A long ball screw turns inside a hollow rod that slides over it. The screw has bearings at its rear end only, so its free tip must be steadied in the rod's bore.

- Seat on the screw: 10 mm across and 3.1 mm long, between a 16 mm shoulder and a retaining clip 16 mm across. The part must turn with the screw.
- Rod: steel bore of 24 mm, greased.
- Motion: the screw turns at 735 rpm under full load and at up to 855 rpm under less, while the rod slides 300 mm at 61 to 71 mm/s.
- The rod is closed in front. Air must pass this part as the rod moves: 452 mm² x 71 mm/s = 32 cm³/s.
- Only the tip's own sway loads it; the working force passes elsewhere.
- Temperature -40 to +85 °C. It can't be reached for service.
- 20,000 a year.

This is a small plain bearing that rubs at π x 0.0234 x 855 / 60 = 1.05 m/s under little load. Acetal runs well on greased steel and won't score the rod, and the disc moulds in one piece with a simple open-and-shut tool.

- **Outside:** 23.4 mm, tapering by 0.1 for draft. From 20 to 85 °C it grows 23.4 x 0.00011 x 65 = 0.17 mm, well within the 0.6 mm of play.
- **Bore:** 9.9 mm on the 10 mm seat, so it grips and turns with the screw while cool. At 85 °C it has opened 0.06 mm more than the steel: under 0.04 mm of that 0.1 mm is left, and moulding tolerance and creep can use that up. A fully round bore may then slip on its seat, so a flat in the bore, 4.5 mm from the axis, turns the disc with the screw. The screw needs the same flat, 0.5 mm deep from the end of its tip to the shoulder, and its designer is asked for it. The clip still holds there, as the floor of its groove is 4 mm from the axis. The disc is 3 mm thick, to fit between shoulder and clip.
- **Air:** six round notches in the rim open about 96 mm² together, so the air moves at only 0.3 m/s. They end 8.5 mm from the axis, just outside the clip and the shoulder, which would otherwise cover them. Six lands between them touch the rod.

The part in build123d (millimetres):

```python
"""Tip guide."""

from math import cos, radians, sin, tan
from build123d import *

ROD_BORE = 24
TIP_D = 10
TIP_FLAT = 4.5  # from the axis, in the bore and on the screw's tip
TIP_GUIDE_L = 3
LOW = (Align.CENTER, Align.CENTER, Align.MIN)
CUT = Mode.SUBTRACT


def rounds(places, d, z0, z1, draft=0, mode=Mode.ADD):
    """Bosses or holes along Z: d across at z0, widening by draft toward z1."""
    ends = sorted([(z0, d / 2), (z1, d / 2 + abs(z1 - z0) * tan(radians(draft)))])
    with Locations(*[(p[0], p[1], ends[0][0]) for p in places]):
        if draft:
            Cone(ends[0][1], ends[1][1], abs(z1 - z0), align=LOW, mode=mode)
        else:
            Cylinder(d / 2, abs(z1 - z0), align=LOW, mode=mode)


def polar(r, angle):
    return (r * cos(angle), r * sin(angle))


with BuildPart() as guide:
    rounds([(0, 0)], ROD_BORE - 0.6, 0, TIP_GUIDE_L, -1)
    rounds([(0, 0)], TIP_D - 0.1, 0, TIP_GUIDE_L, mode=CUT)
    with Locations((TIP_FLAT, 0)):  # this flat turns it with the screw
        Box(1, 5, TIP_GUIDE_L, align=(Align.MIN, Align.CENTER, Align.MIN))
    rounds([polar(ROD_BORE / 2, radians(angle)) for angle in range(30, 360, 60)], 7, 0, TIP_GUIDE_L, 1, CUT)  # air passes here

result = guide.part
```
